- Bottom of a benchtop centrifuge; carries up to 1.7 kg. 4,000 a year.
- Datum: housing centre on the bench; y rearward, z up.
- Upper housing: 180 x 270 mm, 2.5 mm walls, seam at z 32. Its screw bosses face down at (±60, 107, 84.5) and (±69, -79, 99.5).
- Bowl: three downward bosses, z 38.5, 55 mm from the motor axis (0, 38), evenly spaced, one rearmost.
- Motor: three M4 studs, same angles, 36 mm from that axis, seated at z 13.5.
- Circuit board: underside z 21.5, screws at (±49, -122), (-49, -74), (49, -94).
- Feet: 10 mm high, at (±62, -100) and (±62, 88).
- Rear wall, z 25: 8 mm socket at x 52; snap-in switch, 13.7 x 8.5 mm, at x 28, for walls up to 2 mm.
- Spills fall from a 4.6 x 14 mm slot above (0, -55.5).
- A rod from below must reach a lever at (-15, -55, 49).
- Motor and board need air.

Many fixed points at many heights on one floor call for a moulding, here 2.5 mm ABS. A tongue 1.1 mm thick and 2.5 mm high locates the upper housing at the seam.

The housing's bosses hang up to 99.5 mm above the bench. I bring hollow posts up to them, 10.8 mm outside and 7 mm inside at the top, closed by a 2.5 mm shoulder. A short screw goes up inside each post, so no long screws are needed and none show from above. The bowl is held the same way.

Under the slot stands a well, 9.2 x 19.2 mm inside at its mouth, with a 4 mm drain through the floor. It is wider than the slot on every side, so drips that fall straight land in it. A separate tube guides the rod to the lever.

Eight slots of 28 x 2.5 mm under the motor and eight under the board let air in. The rear wall is thinned to 1.8 mm round the switch so that its snaps engage. Socket and switch openings share one slide.

The part in CadQuery (millimetres):

```python
"""Base."""

import math
import cadquery as cq

WIDTH, LENGTH, WALL, DRAFT = 180, 270, 2.5, 1
FLOOR = 10
SEAM = 32
TOP = 111
SECTIONS = [(SEAM, 0, 24, 25), ((SEAM + TOP) / 2, 3, 22, 30), (TOP, 10.5, 18, 36)]  # height, lean, front and rear corner radius
BAND_DRAFT, BASE_BEVEL, TONGUE_W, TONGUE_H, PLAY = 2, 8, 1.1, 2.5, 0.2
BOSS_D, PILOT_D, PILOT_L, CLEAR_3, CLEAR_4 = 6.4, 2.3, 9, 3.4, 4.5  # for 2.9 tapping screws, M3 and M4
POST_D, POST_BORE = 10.8, 7  # hollow posts take the screws from below
SHELL_POSTS = [(s * x, y, z) for s in (-1, 1) for x, y, z in ((60, 107, 84.5), (69, -79, 99.5))]
FEET = [(x, y) for x in (-62, 62) for y in (-100, 88)]
FOOT_BOSS = (8.2, 11)
FOOT_PILOT = 3.1
WELL, WELL_T, WELL_Z, DRAIN_D = (12, 22), 1.4, 44, 4  # leads what runs through the striker slot out under the base
VENT_L, VENT_W, VENT_PITCH = 28, 2.5, 6  # under the motor and the drive board
INLET_Z, SOCKET_X, ROCKER_X, SOCKET_D, ROCKER_CUT, ROCKER_RIM, ROCKER_WALL = 25, -52, -28, 8, (13.7, 8.5), (15, 10.5), 1.8
REAR = cq.Plane(
    origin=(0, LENGTH / 2 - (SEAM - INLET_Z) * math.tan(math.radians(BAND_DRAFT)), INLET_Z),
    xDir=(-1, 0, 0),
    normal=(0, math.cos(math.radians(BAND_DRAFT)), -math.sin(math.radians(BAND_DRAFT))),
)
DRIVE_Y = -98
DRIVE_Z = 21.5
DRIVE_SCREWS = [(-49, -24), (49, -24), (-49, 24), (49, 4)]
AXIS_Y = 38
BOWL_Z = 47.5
BOWL_POST_R = 55
MOUNT_R = 36
MOUNT_D = 10
MOUNT_Z = FLOOR + WALL + 1
LOCK_Y = -55
CATCH_Z = 55
RELEASE_X = -15


def lean(height, angle=DRAFT):
    return height * math.tan(math.radians(angle))


def around(radius, count=3, start=90):
    """Evenly spaced places round the motor's axis."""
    angles = [math.radians(start + i * 360 / count) for i in range(count)]
    return [(radius * math.cos(a), AXIS_Y + radius * math.sin(a)) for a in angles]


BOWL_POSTS = [(x, y, BOWL_Z - PILOT_L) for x, y in around(BOWL_POST_R)]


def turned(*points):
    """A profile of (radius, height) revolved about z."""
    return cq.Workplane("XZ").polyline(points).close().revolve(360, (0, 0, 0), (0, 1, 0))


def seam_outline(inset):
    return (
        cq.Sketch()
        .rect(WIDTH - 2 * inset, LENGTH - 2 * inset)
        .vertices("<Y")
        .fillet(SECTIONS[0][2] - inset)
        .reset()
        .vertices(">Y")
        .fillet(SECTIONS[0][3] - inset)
        .reset()
    )


def screw_boss():
    """Its seat lies on z = 0, its root above."""
    root = PILOT_L + 0.5
    return turned((PILOT_D / 2, 0), (BOSS_D / 2, 0), (BOSS_D / 2 + lean(root), root), (0, root), (0, PILOT_L), (PILOT_D / 2, PILOT_L))


def base_body(inset=0):
    knee = FLOOR + BASE_BEVEL + 0.4 * inset
    step = lean(SEAM - knee, BAND_DRAFT) + inset
    levels = ((FLOOR + inset, step + knee - FLOOR - inset), (knee, step), (SEAM, inset))
    outlines = [seam_outline(back).moved(cq.Location(cq.Vector(0, 0, z))) for z, back in levels]
    return cq.Workplane().placeSketch(*outlines).loft(ruled=True)


def post(diameter, top, bottom):
    return turned((0, bottom), (diameter / 2 + lean(top - bottom), bottom), (diameter / 2, top), (0, top))


def well_body(inset, spread):
    """The well's outline, grown by spread from its top down to the floor."""

    def outline(grow, z):
        width, length = (side + 2 * (grow - inset) for side in WELL)
        sketch = cq.Sketch().rect(width, length).vertices().fillet(4 - inset + grow).reset()
        return sketch.moved(cq.Location(cq.Vector(0, LOCK_Y, z)))

    return cq.Workplane().placeSketch(outline(spread, FLOOR + WALL), outline(0, WELL_Z)).loft(ruled=True)


tongue = (
    cq.Workplane(origin=(0, 0, SEAM))
    .placeSketch(seam_outline(WALL - TONGUE_W))
    .extrude(TONGUE_H)
    .cut(cq.Workplane(origin=(0, 0, SEAM)).placeSketch(seam_outline(WALL)).extrude(TONGUE_H))
)
base = base_body().union(tongue).cut(base_body(WALL))

for x, y, z in SHELL_POSTS + BOWL_POSTS:
    base = (
        base.union(post(POST_D, z, FLOOR + 1).translate((x, y, 0)))
        .cut(post(POST_BORE, z - WALL, FLOOR).translate((x, y, 0)))
        .cut(cq.Workplane(origin=(x, y, 0)).circle(CLEAR_3 / 2 + 0.1).extrude(z))
    )

# guides a rod to the catch's tail in a power cut
base = base.union(post(8, CATCH_Z - 9, FLOOR + 1).translate((RELEASE_X, LOCK_Y, 0)))
base = base.cut(post(4.5, CATCH_Z - 9, FLOOR).translate((RELEASE_X, LOCK_Y, 0)))

well_spread = lean(WELL_Z - FLOOR - WALL, 0.6)
base = base.union(well_body(0, well_spread)).cut(well_body(WELL_T, -well_spread))
base = base.cut(cq.Workplane(origin=(0, LOCK_Y, FLOOR)).circle(DRAIN_D / 2).extrude(WALL))

for x, y in DRIVE_SCREWS:
    base = base.union(screw_boss().rotate((0, 0, 0), (1, 0, 0), 180).translate((x, DRIVE_Y + y, DRIVE_Z)))

for x, y in FEET:
    base = base.union(post(FOOT_BOSS[0], FLOOR + FOOT_BOSS[1], FLOOR + 1).translate((x, y, 0)))
base = base.cut(cq.Workplane().pushPoints(FEET).circle(FOOT_PILOT / 2).extrude(FLOOR + FOOT_BOSS[1]))

for x, y in around(MOUNT_R):
    base = base.union(post(MOUNT_D, MOUNT_Z, FLOOR + 1).translate((x, y, 0)))
base = base.cut(cq.Workplane().pushPoints(around(MOUNT_R)).circle(CLEAR_4 / 2).extrude(MOUNT_Z))

for y in (AXIS_Y, DRIVE_Y):
    base = base.cut(
        cq.Workplane(origin=(0, y, FLOOR)).rarray(VENT_PITCH, 1, 8, 1).slot2D(VENT_L, VENT_W, 90).extrude(WALL)
    )

base = base.cut(cq.Workplane(REAR).center(SOCKET_X, 0).circle(SOCKET_D / 2 + 0.1).extrude(WALL + 1, both=True))
base = base.cut(cq.Workplane(REAR).center(ROCKER_X, 0).rect(*ROCKER_CUT).extrude(WALL + 1, both=True))
# the rocker switch snaps into walls up to 2
base = base.cut(
    cq.Workplane(REAR)
    .workplane(offset=ROCKER_WALL - WALL)
    .center(ROCKER_X, 0)
    .rect(*(side + 2 * PLAY for side in ROCKER_RIM))
    .extrude(WALL)
)

result = base
```
